Two equal gears carry the wrist motor's turning over to a worm shaft beside it, at 1:1. The same part serves on both shafts.

The shafts are parallel, 50 mm apart, held within 0.06. Each has a 10 mm seat, 12 mm long, between a shoulder and a circlip groove, with a 3 × 3 mm key. The two seats lie level, but their shoulders are at opposite ends: the motor shaft's at the end toward the motor, the worm shaft's at the end away from it. Measure from either shoulder: the room runs from 1 mm in front of it to 13 mm beyond it, and is 54 mm across round each shaft.

At most 8 Nm passes, at 50 rpm, in both directions, with stops and starts. The camera's aim hangs on this drive, so keep play small. The case is closed, and the gears get only a little oil. 40 a year.

Centres of 50 mm at 1:1 fix the pitch diameter at 50. Module 1.25 with 40 teeth gives a tip diameter of 52.5, which clears the 54 mm room by 0.75 all round.

The tooth force is 8 Nm / 25 mm = 320 N. On a 6 mm face that gives about 320 / (6 × 1.25 × 0.39) = 110 MPa at the root, comfortable for C45 without hardening. The other 6 mm of the seat's length is an 18 mm hub, so that the key is gripped along all 12 mm. There it presses at about 150 MPa, which is the more heavily loaded place. The hub keeps 2.6 mm of wall over the keyway. Both hubs must point toward the motor, or the teeth miss each other: on the motor's shaft the hub meets the shoulder, on the worm shaft the toothed end does.

The blank is turned and reamed, then broached and hobbed. Teeth are cut 0.1 mm thin, enough for the 0.06 mm centre tolerance without much play. An oil finish keeps rust off.

CAD program (build123d, mm):

```python
"""Spur gear. Keyed, and held against its shaft's shoulder by a circlip.
z = 0 is the hub's end, which meets the shoulder on the motor's shaft; on the worm shaft the toothed end, z = 12, meets it"""

from math import acos, cos, degrees, pi, radians, sin, tan
from build123d import *

SPUR_MODULE, SPUR_TEETH, SPUR_W, SPUR_HUB, SPUR_HUB_R, SPUR_BORE, SPUR_BACKLASH = 1.25, 40, 6, 6, 9, 10, 0.1
SPUR_LENGTH = SPUR_HUB + SPUR_W
SPUR_KEY = (SPUR_LENGTH / 2, 3, SPUR_LENGTH)


def polar(radius, angle):
    return radius * cos(radians(angle)), radius * sin(radians(angle))


LOW = (Align.CENTER, Align.CENTER, Align.MIN)


def gear_outline(module, teeth, backlash, addendum=1):
    """Involute teeth of 20 degrees, the first one on the x axis."""
    pitch = module * teeth / 2
    base, tip, root = pitch * cos(radians(20)), pitch + addendum * module, pitch - 1.25 * module
    involute = lambda r: tan(acos(base / r)) - acos(base / r)
    half = lambda r: degrees(pi / 2 / teeth - backlash / 2 / pitch + involute(pitch) - involute(max(r, base)))
    low = max(base, root) + 0.05
    flank = (low, (2 * low + tip) / 3, tip)
    with BuildSketch() as sketch:
        with BuildLine():
            for middle in (360 * k / teeth for k in range(teeth)):
                for way in (-1, 1):
                    Line(polar(root, middle + way * half(low)), polar(low, middle + way * half(low)))
                    ThreePointArc(*[polar(r, middle + way * half(r)) for r in flank])
                ThreePointArc(*[polar(tip, middle + way * half(tip)) for way in (-1, 0, 1)])
                ThreePointArc(*[polar(root, middle + a) for a in (half(low), 180 / teeth, 360 / teeth - half(low))])
        make_face()
    return sketch.sketch


def key_sizes(width):
    """DIN 6885: the key's height, its seat's depth in the shaft, and how far the keyway stands beyond the bore."""
    return {3: (3, 1.8, 1.4), 5: (5, 3, 2.3), 6: (6, 3.5, 2.8), 8: (7, 4, 3.3)}[width]


def keyed_bore(bore, width):
    with BuildSketch() as sketch:
        Circle(bore / 2)
        Rectangle(bore / 2 + key_sizes(width)[2], width, align=(Align.MIN, Align.CENTER))
    return sketch.sketch


with BuildPart() as gear:
    extrude(Pos(0, 0, SPUR_HUB) * gear_outline(SPUR_MODULE, SPUR_TEETH, SPUR_BACKLASH), SPUR_W)
    Cylinder(SPUR_HUB_R, SPUR_HUB, align=LOW)
    extrude(keyed_bore(SPUR_BORE, SPUR_KEY[1]), SPUR_LENGTH, mode=Mode.SUBTRACT)

result = gear.part
```
